Two hardened steel spring leaves, coated with zinc flake, are bolted together under the ankle of a prosthetic foot. At each step they bend, and their faces would rub and start cracks where the clamping begins. Something must part them there.

Datum: the line through the two M8 bolts, which are 20 mm apart. The leaves' faces are flat from 34 mm ahead of that line to their end, 10 mm behind it. They are 50 mm wide at the front of this stretch and 36 mm at the end, with the lower leaf's edges rounded over about 3 mm. Clamping begins some 30 mm ahead.

A toe load presses the front edge with about 4 kN. The bolts must not lose tension over the years. Up to 2 mm between the leaves is acceptable. 1,000 a year; damp, with some sweat.

The part has to be softer than the leaves, so that it wears and they don't, yet it must not creep under the bolts. That rules out rubber and plastic. Sheet 5052-H32 does both and stands damp well. Against bare steel, sweat would eat it; the leaves' zinc flake, which is close to aluminium, largely spares it that.

If the 4 kN bears on a strip 5 mm deep at the front, the pressure is 4000 / (45 × 5) = 18 MPa, far under the sheet's yield of about 190 MPa. One millimetre is enough to part the faces and adds little to the bolts' length.

The outline is laser-cut. It runs from 37 mm ahead of the bolts to 10 mm behind, so it still parts the leaves where the clamping begins. It narrows from 45.5 to 34 mm, and so stays within their width. Corners are R3. Two 8.5 mm holes pass the bolts.

CAD program (FreeCAD, mm):

```python
"""Leaf shim, flat on XY. The line through the bolts is at y = 132; the front edge, toward the toes, is at y = 95."""

import FreeCAD as App
import Part
from FreeCAD import Vector

UP = Vector(0, 0, 1)
SIDES = (-1, 1)

KEEL_W = 50
KEEL_SEAT_W = 36
KEEL_T = 4.5
KEEL_RISE = 142
SHIM_T = 1
SHIM_FRONT = 95
KEEL_BOLT_X = 10
KEEL_BOLT_AT = 132
KEEL_BOLT_D = 8.5
CORNER_R = 3

side = [(KEEL_W / 2 - KEEL_T / 2, SHIM_FRONT), (KEEL_SEAT_W / 2 - 1, KEEL_RISE)]
corners = side + [(-u, v) for u, v in reversed(side)]
outline = Part.makePolygon([Vector(u, v, 0) for u, v in corners + corners[:1]])
part = Part.Face(outline).extrude(UP * SHIM_T)
part = part.makeFillet(CORNER_R, [e for e in part.Edges if e.BoundBox.ZLength > SHIM_T / 2])

for s in SIDES:
    part = part.cut(Part.makeCylinder(KEEL_BOLT_D / 2, SHIM_T + 2, Vector(s * KEEL_BOLT_X, KEEL_BOLT_AT, -1)))

result = part
Part.show(result)
```
